The left hand of a toy robot turns all round at the wrist and grips a pencil of 10 g between fixed fingers and a movable thumb. Datum is the forearm's end face, on the wrist axis. Going into the forearm there is a 7.24 mm hole through 1.6 mm of wall, a chamber 13 mm wide up to 4.2 mm, then a rib with a 9.4 mm bore up to 5.6 mm, which squeezes a friction ring of 7 mm bore and 1.5 mm cord; the forearm closes sideways in two halves. The thumb, 6.4 mm wide, turns on a 1.5 x 12 mm pin, knurled at one end, 5.2 mm below the datum and 6.2 mm to the palm side; the thumb's middle is 6 mm off centre, toward the robot's front when the palm faces the body. A second friction ring, of 1.5 mm bore and 1 mm cord, lies round the pin in a seat 3.7 mm wide and 0.55 mm deep, in the thumb's side toward the hand's middle, and keeps the thumb where it is set. A back plate covers the hand, with a 4.8 mm screw post 14.3 mm down. Fingertips about 27 mm down may meet 20 N, and the hand a 90 N pull. 100,000 yearly.

The wrist is the thinnest place, so I size it first. Its journal is 7 mm across with a core of about 3.4 mm. A push of 20 N at the fingertips, 27 mm away, bends it with 17 MPa, and a 90 N pull adds only 3 MPa if both come together. ABS bears that. A 10.6 mm flange in the forearm's chamber takes the pull, and a small ridge beyond the friction ring keeps it in place.

Palm and four curled fingers are one moulding, 22.6 mm wide, or 25.6 mm over the round knuckles at its sides. The fingers are hollowed from the palm side, but the walls are still uneven: about 1 mm at the outer fingers' sides, nearly 4 mm beneath the hollows, 5.4 mm between the thumb's slot and the recess in the back, and nearly 6 mm in the palm just below the recess's deeper pocket, which lies beside the slot. Such thick places sink and cool slowly. Before the mould is made, the palm behind the slot must be hollowed 3 mm deep from the recess, but left whole within 3.5 mm of the wrist axis; the pocket must run on toward the fingers, with 2.5 mm left to the palm's face and 2 mm round the screw's well; and the finger hollows must go 1 mm further down. A recess in the back takes the back plate, whose screw enters from the palm.

The thumb's slot is 6.6 mm wide with a flared mouth. The pin goes in from the side through a stepped hole: 2.8 mm for easy entry, then 1.46 mm, where its knurl grips. Two side cores form this hole and the wrist's hollow; everything else follows the mould's main pull. The hand is painted after moulding.

The part in CadQuery (millimetres):

```python
"""Left hand. The origin is on the wrist axis, at the forearm's end face. Y runs up into the forearm, Z toward the back of the hand, and the thumb lies toward -X."""

import math
import cadquery as cq

THIN_WALL = 1.6
DRAFT = 1.0
SLIGHT = 0.7
CLEAR_D = 2.6
WELL_D = 4.8
PIVOT_D = 7.0
GRIP = 0.04
HAND_PROFILE = [(0, -0.25), (5, -0.4), (8.2, -8, 14), (9.5, -13.5), (8, -19.5, 4), (3.8, -22.8), (1.2, -26, 2), (-6.5, -27.3, 6), (-11.5, -26, 2), (-10.3, -22.2, 2), (-2.2, -20.4), (-0.2, -16, 5),
                (-3.4, -10, 7), (-9.5, -8.3, 3), (-9.5, -0.5, 3.5)]  # (outward, along the arm)
HAND_HALF, KNUCKLE, KNUCKLE_D, FINGER_PITCH = 11.3, (1, -20.6), 6.6, 5.6
KNUCKLE_RIDGE, RIDGE_HALF = [(3, -19.7), (8.7, -19.9, 0.5), (7.6, -21.2, 0.6), (3, -21.4)], 9
PLATE_OUTLINE = [(-7, -2, 1), (7, -2, 1), (8.6, -13.5), (6.5, -19.3, 2), (-6.5, -19.3, 2), (-8.6, -13.5)]
THUMB_AT, THUMB_X, THUMB_HALF, THUMB_PIN = (-6.2, -5.2), -6, 3.2, (1.5, 12)


def tan(degrees):
    return math.tan(math.radians(degrees))


def outline(corners, inset=0.0, z=0.0):
    """A closed wire through corners (x, y) or (x, y, radius), drawn in by inset."""
    points = [cq.Vector(c[0], c[1], z) for c in corners]
    way = math.copysign(1, sum(p.cross(q).z for p, q in zip(points, points[1:] + points[:1])))
    turns = []
    for k, (corner, p) in enumerate(zip(corners, points)):
        a, b = (p - points[k - 1]).normalized(), (points[(k + 1) % len(points)] - p).normalized()
        p = p + cq.Vector(0, 0, way).cross(a + b) * (inset / (1 + a.dot(b)))
        if len(corner) < 3:
            turns.append([p])
            continue
        r, half = max(corner[2] - inset * math.copysign(1, a.cross(b).z * way), 0.15), math.acos(a.dot(b)) / 2
        turns.append([p - a * (r * math.tan(half)), p + (b - a).normalized() * (r / math.cos(half) - r), p + b * (r * math.tan(half))])
    edges = []
    for turn, after in zip(turns, turns[1:] + turns[:1]):
        if len(turn) > 1:
            edges.append(cq.Edge.makeThreePointArc(*turn))
        edges.append(cq.Edge.makeLine(turn[-1], after[0]))
    return cq.Wire.assembleEdges(edges)


def prism(corners, z0, z1, draft=DRAFT, inset=0.0, at=None):
    """An outline drawn from z0 to z1, narrowing by the draft. It has its true size at z0, or at the height at."""
    start = inset - abs((z0 if at is None else at) - z0) * tan(draft)
    return cq.Solid.makeLoft([outline(corners, start, z0), outline(corners, start + abs(z1 - z0) * tan(draft), z1)], True)


def turned(profile, centre=(0, 0), on=cq.Plane.named("XY")):
    """A profile of (radius, height) corners, revolved about the normal of the plane on."""
    face = cq.Face.makeFromWires(outline(profile))
    solid = cq.Solid.revolve(face, 360.0, cq.Vector(0, 0, 0), cq.Vector(0, 1, 0))
    return solid.moved(cq.Location(on) * cq.Location(cq.Vector(*centre), cq.Vector(0, 0, 1), 37) * cq.Location(cq.Vector(0, 0, 0), cq.Vector(1, 0, 0), 90))


def oblong(x0, x1, y0, y1, r=None):
    return [(x, y, r) if r else (x, y) for x, y in ((x0, y0), (x1, y0), (x1, y1), (x0, y1))]


def one(shape):
    """The largest solid of a shape."""
    return max(shape.Solids(), key=lambda s: s.Volume())


def group(shapes):
    """Several shapes on one workplane, to be joined or cut together."""
    return cq.Workplane("XY").newObject(list(shapes))


UPRIGHT = cq.Plane((0, 0, 0), (1, 0, 0), (0, 1, 0))  # for what is turned about the wrist's axis
WRIST_D, WRIST_FLANGE_D, WRIST_RING_V = PIVOT_D, 10.6, 4.9
ACROSS = cq.Plane((0, 0, 0), (0, 0, 1), (-1, 0, 0))  # in a hand: for profiles of (outward, along the arm)
PALM_SCREW = (0, -14.3)
PALM_FLOOR = 2.6
THUMB_BORE_D = 2.8
THUMB_RING_GAP = 0.8
THUMB_SEAT = (3.7, 0.55)


def across(profile, x0, x1, inset=0.0):
    return prism(profile, -x1, -x0, 0, inset).moved(cq.Location(ACROSS))


def thumb_bore():
    """The stepped hole that the thumb's pin goes in by, from the side of the hand away from the thumb."""
    end, r, wide = 1 - HAND_HALF, (THUMB_PIN[0] - GRIP) / 2, THUMB_BORE_D / 2
    step = end + THUMB_PIN[1]
    return turned([(0, end), (r, end), (r, step), (wide, step + 0.6), (wide + 0.5, 40), (0, 40)], on=cq.Plane((0, THUMB_AT[1], THUMB_AT[0]), (0, 0, 1), (1, 0, 0)))


def wrist_core():
    """The hollow of the wrist's journal."""
    return turned([(0, -1), (WRIST_D / 2 - 1.8, -1), (WRIST_D / 2 - 1.4, 30), (0, 30)], on=UPRIGHT)


def finger_gap(x):
    """The groove between two fingers, around a waist that joins them."""
    waist = cq.Solid.makeLoft([outline(HAND_PROFILE, inset, side - x) for side, inset in ((-0.9, -0.3), (0, 0.8), (0.9, -0.3))], True).moved(cq.Location(ACROSS))
    return across([(8, -21.2), (0, -21.2), (-3, -19.8), (-14, -19.8), (-14, -30), (8, -30)], x - 0.8, x + 0.8).cut(waist)


def make_left_hand():
    """Palm and curled fingers, with the wrist's journal, flange and seat for the friction ring."""
    r, ring, sides = WRIST_D / 2, WRIST_RING_V, oblong(-HAND_HALF, HAND_HALF, -35, 5)
    hand = cq.Workplane(obj=across(HAND_PROFILE, -HAND_HALF - 1, HAND_HALF + 1))
    hand = hand.intersect(one(prism(sides, KNUCKLE[0], 14).fuse(prism(sides, KNUCKLE[0], -14))))

    corners = []
    for side in (1, -1):
        triangle = cq.Wire.makePolygon([cq.Vector(side * x, y, z) for x, y, z in ((HAND_HALF + 1, 1, -1), (HAND_HALF + 1, 1, 12), (5, 1, 12))], close=True)
        corners.append(cq.Solid.extrudeLinear(cq.Face.makeFromWires(triangle), cq.Vector(side * 2.2, -23, 3.5)))
    hand = hand.cut(group(corners))

    hand = hand.union(turned([(0, -1.5), (r, -1.5), (r, THIN_WALL + 0.3), (WRIST_FLANGE_D / 2, THIN_WALL + 0.42), (WRIST_FLANGE_D / 2, ring - 1.22), (r, ring - 1.1), (r, ring + 1), (r + 0.35, ring + 1.4), (r - 0.2, ring + 2.4), (0, ring + 2.4)], on=UPRIGHT))
    knuckle = [(0, HAND_HALF - 1.5), (KNUCKLE_D / 2, HAND_HALF - 1.5), (KNUCKLE_D / 2 - 0.1, HAND_HALF + 0.6, 1), (1.4, HAND_HALF + 1.4, 2), (0, HAND_HALF + 1.5)]
    hand = hand.union(group(turned(knuckle, on=cq.Plane((0, KNUCKLE[1], KNUCKLE[0]), (0, 0, side), (side, 0, 0))) for side in (1, -1)))
    hand = hand.union(across(KNUCKLE_RIDGE, -RIDGE_HALF, RIDGE_HALF))

    hand = hand.cut(group([
        prism(PLATE_OUTLINE, PALM_FLOOR, 14, -DRAFT, -0.1),
        prism(oblong(THUMB_X + THUMB_HALF + 2.4, 6.6, -7.2, -2.4, 1), -3.4, PALM_FLOOR + 1, -DRAFT, at=PALM_FLOOR),
    ]))
    hand = hand.cut(group(finger_gap((k - 1) * FINGER_PITCH) for k in range(3)))
    hand = hand.cut(group(prism(oblong(x - 1.5, x + 1.5, -23.1, -17.6, 0.8), 0.4, -13, -DRAFT) for x in ((k - 1.5) * FINGER_PITCH for k in range(4))))  # the fingers are hollow
    slot = oblong(THUMB_X - THUMB_HALF + 0.01, THUMB_X + THUMB_HALF + THUMB_RING_GAP - THUMB_SEAT[1] - 0.04, -11.5, -1.9)
    hand = hand.cut(group([prism(slot, THUMB_AT[0] + 3.4, -12, -SLIGHT), prism(slot, THUMB_AT[0] - 2.4, -10.5, -25)]))  # its flared mouth squeezes the thumb's friction ring as the thumb goes in
    hand = hand.cut(group([thumb_bore(), wrist_core()]))
    hand = hand.cut(turned([(0, 4), (CLEAR_D / 2, 4), (CLEAR_D / 2, PALM_FLOOR - 1.4), (WELL_D / 2, PALM_FLOOR - 1.4), (WELL_D / 2 + 0.1, -4.5), (0, -4.5)], PALM_SCREW))
    return cq.Workplane(obj=one(hand.val()))


result = make_left_hand()
```
